Nitrogen has to blow onto a spinning wafer to help it dry, and this tip forms the jet. It screws into a plastic block with an M6 × 1 thread, 15 deep, behind a flat face; gas arrives through a passage of 2.5 on the same axis. A second jet, 12 in diameter, sits 22 to one side.

Supply is 2 bar above atmosphere. The chamber's exhaust is only proven to draw 26 L/min, and other gas takes 2 of that. Keep this jet at 10 L/min or less, so that room air still flows inward and no mist is blown out. The tip hangs in mist of dilute ammonia and peroxide above a clean wafer, and must not shed particles or metal. Quantity: 40 a year.

The flow limit sizes the hole. At 2 bar the gas leaves at the speed of sound, so an orifice of 0.6 passes 0.283 mm² × 200 m/s (the speed of sound, less the gas's thinning in the hole) × 3 (absolute pressure ratio) = 10 L/min, or about 9 with losses.

A hole that small can't be drilled through the whole tip with any ease. A 2.5 bore therefore comes in from the thread's end, and its drill point leaves a cone that leads into an orifice only 2 long.

PEEK resists the chemistry, holds a fine thread and sheds no metal. The tip is turned from rod. Its M6 shank is 14 long, 1 short of the threaded depth, so the head seats on the block's face. A relief of 4.6 under the head lets the thread run out. The head is 12 across, which leaves 10 to the next jet, and tapers to 5 at the mouth.

PTFE tape seals the thread, but on a smooth round head fingers alone can't be trusted to tighten it or free it again. The head therefore has two flats for a spanner, 10 apart, from its seat out through the taper. That makes them 5.5 long, with no lip in front to keep the spanner out.

The model, in build123d:

```python
"""Jet tip."""

from math import radians, tan
from build123d import *

UP = (0, 0, 1)
JET_BORE, JET_RELIEF, JET_NOSE, JET_SHANK = 2.5, 4.6, 8, 14
GAS_ORIFICE = (0.6, 2)  # diameter and length; 9 L/min at 2 bar, a third of the flow that the exhaust switch proves
JET_OUTLET = (6, 15, 19)
JET_FLATS = 10  # across the head, for a spanner
STANDING = (Align.CENTER, Align.CENTER, Align.MIN)
CUT = Mode.SUBTRACT


def facing(at, way):
    """The place whose z axis points that way."""
    return Location(Plane(at, z_dir=way))


def disc(d, z0, z1, at=((0, 0),), mode=Mode.ADD):
    with Locations(*[(x, y, z0) for x, y in at]):
        Cylinder(d / 2, z1 - z0, align=STANDING, mode=mode)


def bore(d, z0, z1, at=((0, 0),)):
    disc(d, z0, z1, at, CUT)


def lead_in(d, size, way, *mouths, angle=45):
    """Widens the mouths of holes by size a side."""
    with Locations(*[facing(mouth, way) for mouth in mouths]):
        Cone(d / 2 + size, d / 2, size / tan(radians(angle)), align=STANDING, mode=CUT)


def turned(*corners, mode=Mode.ADD):
    """A profile of (radius, z), revolved about z."""
    with BuildSketch(Plane.XZ) as profile:
        Polygon(*corners, align=None)
    revolve(profile.sketch, Axis.Z, mode=mode)


def jet_tip(orifice, land):
    r, neck, step = JET_OUTLET[0] / 2, JET_RELIEF / 2, (JET_BORE - orifice) / 2
    funnel = JET_NOSE - land - step / tan(radians(59))  # the drill's point leads into the orifice
    with BuildPart() as tip:
        turned((0, -JET_SHANK), (r - 0.6, -JET_SHANK), (r, 0.6 - JET_SHANK), (r, -2), (neck, -2), (neck, 0), (6, 0), (6, 4.5), (2.5, JET_NOSE), (0, JET_NOSE))
        with Locations((0, -JET_FLATS, 0), (0, JET_FLATS, 0)):  # the flats run out through the taper
            Box(2 * JET_FLATS, JET_FLATS, JET_NOSE, align=STANDING, mode=CUT)
        bore(JET_BORE, -JET_SHANK, funnel)
        lead_in(orifice, step, UP, (0, 0, funnel), angle=59)
        bore(orifice, 0, JET_NOSE)
    return tip.part


result = jet_tip(*GAS_ORIFICE)
```
